Two steel tubes carry the screen head of a mobile robot, and each needs a foot that joins it to a level aluminium plate. The tube is 15 mm wide and 40 deep, with a 1.5 mm wall, and leans back 5° in its deep direction. Someone slapping the stop button puts 56 N m on each foot, fore and aft. The plate has four M6 nuts, 5 and 35 mm inboard of the tube's centre and 42 mm before and behind it. A shell leaves 9.5 mm outboard of that centre, 59 mm in front and 66 behind. The yearly need is 3,000.

There is almost no room outboard, so the foot ends flush with the tube's outer wall and reaches inboard to the nuts. It is a flat plate, 54 × 108 mm, laser cut from the same weldable steel as the tube.

The tube stands in a notch that is open on the outside, which locates it and lets it be welded on three sides. The notch is 40.7 mm long because the leaning tube takes up about 40.5 mm through the plate's thickness.

The moment pulls on one pair of screws with 56,000 / 84 = 667 N. They sit 22 mm from the tube's end, so the plate bends with 14.7 N m over its 54 mm width. At 4 mm thick that gives 102 MPa on average, under half the steel's yield. The 6.6 mm holes leave play to align both legs before tightening.

The part in build123d (millimetres):

```python
"""Leg foot. The core stands in the notch and is fillet welded on three sides."""

from build123d import *

SIDES = (1, -1)
CLEAR = {3: 3.4, 4: 4.5, 5: 5.5, 6: 6.6}  # clearance holes


def grid(x, y, centre=(0, 0)):
    """The four corners at plus and minus x and y."""
    return [(centre[0] + i * x, centre[1] + j * y) for j in SIDES for i in SIDES]


CORE = (15, 40)
FOOT_T, FOOT_BOLTS = 4, grid(15, 42, (-20, 0))

with BuildPart() as part:
    with BuildSketch():
        with Locations((CORE[0] / 2, 0)):
            RectangleRounded(54, 108, 5, align=(Align.MAX, Align.CENTER))
        with Locations((5, 0)):
            RectangleRounded(CORE[0] + 10.1, CORE[1] + 0.7, 2, mode=Mode.SUBTRACT)
        with Locations(*FOOT_BOLTS):
            Circle(CLEAR[6] / 2, mode=Mode.SUBTRACT)
    extrude(amount=FOOT_T)

result = part.part
```
